On a lathe turret's tool disc, this holder carries a 20 mm boring bar with a clamping flat, parallel to the disc's axis. It sits on a rim flat 116 mm wide and 60 mm deep. From the disc's front face, the flat has M8 threads at 10 and 48 mm, 41 mm either side of the centre line; a central keyway 25 mm wide and 6 mm deep that starts at 25 mm; and two coolant outlets, tapped M12 x 1, at 40 mm, 25 mm either side. The coolant, at 7 bar, must go on to two M12 x 1 ball nozzles aimed at the tip. Cutting puts up to 5.6 kN on the bar at the front face, along the flat and across the bar. The holder may rise 70 mm above the flat. The turret's housing begins 96 mm behind the disc's front face, and the bar's rear end must clear it as the disc turns. With two on each turret, 1,000 are made a year.

Side load goes into the keyway, not the screws: a tenon 24.96 mm wide and 5 mm high fits it. The tenon begins 27 mm from the front, 2 mm behind the start of the keyway.

I mill the holder from 42CrMo4 and harden it, since bars are changed often and their screws bear hard. The bar's axis is only 22.5 mm above the flat, which keeps the tilting moment to 5.6 kN x 22.5 mm = 126 N m and still leaves 12.5 mm of steel under the bore. Three M8 screws from one side press on the bar's flat through 23 mm of steel.

The base flange is 100 mm wide and 15 mm thick, with the M8 heads sunk 8.5 mm. The block above is 66 mm wide, so the counterbores clear it by 1 mm. Coolant passes two O-ring seats in the base and 5 mm drillings to nozzle sockets in the front face.

The part in OpenSCAD (millimetres):

```openscad
// Boring holder.

$fn = 96;
eps = 0.01;

PITCH = 1;  // M12 is fine, for the nozzles
TAP_DRILL = 11;
CLEAR = 9;
COUNTERBORE = [14, 8.5];
GLAND_D = 18;
GLAND_H = 1.6;

KEYWAY_W = 25;
HOLDER_BOLTS = [for (x = [10, 48], y = [-41, 41]) [x, y]];
OUTLET_AT = 40;
OUTLET_D = 5;
NOZZLE_Y = 25;
NOZZLE_Z = 8;
NOZZLE_D = 12;
NOZZLE_H = 8;
OUTLETS = [for (y = [-NOZZLE_Y, NOZZLE_Y]) [OUTLET_AT, y]];
BADGE_D = 21;
BADGE_H = 0.4;
HOLDER_W = 100;
TENON_AT = 27;
TENON_H = 5;
TENON_W = KEYWAY_W - 0.04;
BORING_L = 56;
BORING_BASE = 15;
BORING_EAVES = 41;
BORING_H = 45;
BORING_HALF = 33;
BAR_D = 20;
BAR_Z = 22.5;
BORING_SECTION = mirrored([
    [HOLDER_W / 2, 0],
    [HOLDER_W / 2, BORING_BASE],
    [BORING_HALF, BORING_BASE],
    [BORING_HALF, BORING_EAVES],
    [15, BORING_H]
]);
BAR_SCREWS = [9, 28, 47];
BAR_SCREW_D = 8;

function mirrored(half) =
    concat(half, [for (i = [len(half) - 1:-1:0]) [-half[i][0], half[i][1]]]);

// Holes have their mouth at the origin and go down along -Z.
module bored(d, depth) {
    translate([0, 0, -depth])
        cylinder(d = d, h = depth + eps);
}

module drilled(d, depth, point = 140) {
    rotate_extrude()
        polygon([
            [0, -depth - d / 2 / tan(point / 2)],
            [d / 2, -depth],
            [d / 2, eps],
            [0, eps]
        ]);
}

// Threads are drilled three pitches deeper.
module tapped(d, depth) {
    drilled(TAP_DRILL, depth + 3 * PITCH);
    bored(d, depth);
}

module counterbored(depth) {
    bored(CLEAR, depth);
    bored(COUNTERBORE[0], COUNTERBORE[1]);
}

module holder_body() {
    difference() {
        union() {
            rotate([90, 0, 90])
                linear_extrude(BORING_L)
                    polygon(BORING_SECTION);
            translate([TENON_AT, -TENON_W / 2, -TENON_H])
                cube([BORING_L - TENON_AT, TENON_W, TENON_H + eps]);
        }
        for (p = OUTLETS) {
            translate([0, p[1], NOZZLE_Z])
                rotate([0, -90, 0]) {
                    tapped(NOZZLE_D, NOZZLE_H + 1.5);
                    drilled(OUTLET_D, OUTLET_AT + 2);
                }
            translate([p[0], p[1], 0])
                rotate([180, 0, 0]) {
                    drilled(OUTLET_D, NOZZLE_Z + 1);
                    bored(GLAND_D, GLAND_H);
                }
        }
    }
}

difference() {
    holder_body();

    // H7, for ISO 5609 boring bars, which clear the housing if put in 95 at most
    translate([0, 0, BAR_Z])
        rotate([0, -90, 0]) {
            bored(BAR_D, BORING_L + eps);
            translate([0, 0, -1])
                cylinder(r1 = BAR_D / 2, r2 = BAR_D / 2 + 1 + eps, h = 1 + eps);
        }

    for (x = BAR_SCREWS)
        translate([x, BORING_HALF, BAR_Z])
            rotate([-90, 0, 0])
                bored(BAR_SCREW_D, BORING_HALF);

    for (p = HOLDER_BOLTS)
        translate([p[0], p[1], BORING_BASE])
            counterbored(BORING_BASE + eps);

    translate([BORING_L / 2, 0, BORING_H])
        bored(BADGE_D, BADGE_H);
}
```
